- Takes the drive from a mitre gear to the gearbox that turns a painting robot's tool.
- Datum: the point where the two mitre gears' axes cross, measured along this shaft.
- Mitre gear: 8 mm bore, 2 mm keyway, back face at 23 mm. The shaft must start at 10 mm or later, to clear the other gear.
- Two 6002 bearings (15 × 32 × 9 mm), at 26 to 35 mm and 57 to 66 mm.
- Gearbox input: 8 mm bore with an inner flat 3.43 mm from the axis. The input starts at 66 mm, against the bearing, its inner flat at 68 mm, and its blind end is at 79 mm. An M4 screw through that end draws it on.
- Peak torque 0.46 N m, at up to 2,800 rpm, reversing.
- Runs in grease.
- 1,000 a year.

The loads are small: 0.46 N m in an 8 mm shaft is about 5 MPa. Running true matters more, so the shaft is C45, turned from both ends, with journals and seats ground in one holding.

It runs from 10 to 78.5 mm. The 8 mm gear seat ends at a shoulder at 23 mm, which sets the mitre gear's position. A 2 mm keyseat, 10 mm long, carries the torque.

The journals are 15.01 mm, a light press in the bearings. A 19 mm collar between them, from 35 to 57 mm, sets their distance.

The second journal stops at 65.8 mm, 0.2 mm short of the bearing's face. The gearbox's input therefore clamps the inner ring and not the shaft's shoulder. The shaft's end stays 0.5 mm clear of the blind end for the same reason. An M4 thread, 8 mm deep, takes the clamping screw. A flat, 0.6 mm deep, drives the input and needs no loose key at this end.

The part in CadQuery (millimetres):

```python
"""J6 shaft."""

from math import radians, tan
import cadquery as cq

GRIP = 0.01  # a bearing ring is this much tight
SLIP = 0.02  # a shaft is this much under its hub's bore
PITCH = {4: 0.7}
TAP_DRILL = {4: 3.3}
DRILL_POINT = tan(radians(20))  # 140 degree drills

MITRE_KEY = 2
KEY_L = 10
KEY_IN = {2: 1.2}
B6002_BORE, B6002_WIDTH = 15, 9
FLAT = 0.6  # depth of a shaft's flat
NECK_X = 72
MITRE_BACK = 23
MITRE_BORE = 8
NEAR_BEARING = 26
J6_BEARING = NECK_X - 6 - B6002_WIDTH
EDGE = 0.5  # chamfer on turned edges

JOURNAL, COLLAR, SHAFT_NOSE = B6002_BORE + GRIP, 19, 10
COLLAR_FROM = NEAR_BEARING + B6002_WIDTH
NECK_FROM, TOP = NECK_X - 6.2, NECK_X + 6.5
TAP, TAP_DEPTH = 4, 8
FLAT_SHY = 1  # a flat ends so far from its shoulder

neck_r, journal_r, collar_r = (MITRE_BORE - SLIP) / 2, JOURNAL / 2, COLLAR / 2

# The turned blank, as corners (r, z)
shaft = (
    cq.Workplane("XZ")
    .polyline([
        (0, SHAFT_NOSE),
        (neck_r - EDGE, SHAFT_NOSE),
        (neck_r, SHAFT_NOSE + EDGE),
        (neck_r, MITRE_BACK),
        (journal_r - EDGE, MITRE_BACK),
        (journal_r, MITRE_BACK + EDGE),
        (journal_r, COLLAR_FROM),
        (collar_r - EDGE, COLLAR_FROM),
        (collar_r, COLLAR_FROM + EDGE),
        (collar_r, J6_BEARING - EDGE),
        (collar_r - EDGE, J6_BEARING),
        (journal_r, J6_BEARING),
        (journal_r, NECK_FROM - EDGE),
        (journal_r - EDGE, NECK_FROM),
        (neck_r, NECK_FROM),
        (neck_r, TOP - EDGE),
        (neck_r - EDGE, TOP),
        (0, TOP),
    ])
    .close()
    .revolve(360, (0, 0, 0), (0, 1, 0))
)

# The tapped hole in the upper end, with its drill point
core = TAP_DRILL[TAP] / 2
thread_end = TOP - TAP_DEPTH
floor = thread_end - 3 * PITCH[TAP]
tap_hole = (
    cq.Workplane("XZ")
    .polyline([
        (0, TOP),
        (TAP / 2, TOP),
        (TAP / 2, thread_end),
        (core, thread_end),
        (core, floor),
        (0, floor - core * DRILL_POINT),
    ])
    .close()
    .revolve(360, (0, 0, 0), (0, 1, 0))
)

# The round-ended key seat, on the +X side
seat_x = MITRE_BORE / 2 - KEY_IN[MITRE_KEY]
keyseat = (
    cq.Workplane("YZ", origin=(seat_x, 0, SHAFT_NOSE + 2 + KEY_L / 2))
    .slot2D(KEY_L, MITRE_KEY, 90)
    .extrude(MITRE_BORE - seat_x)
)

# The flat on the +X side
flat_from = NECK_FROM + FLAT_SHY
flat = (
    cq.Workplane("XY", origin=(MITRE_BORE / 2 - FLAT, 0, flat_from))
    .box(MITRE_BORE, 2 * MITRE_BORE, TOP - flat_from, centered=(False, True, False))
)

result = shaft.cut(tap_hole).cut(keyseat).cut(flat)
```
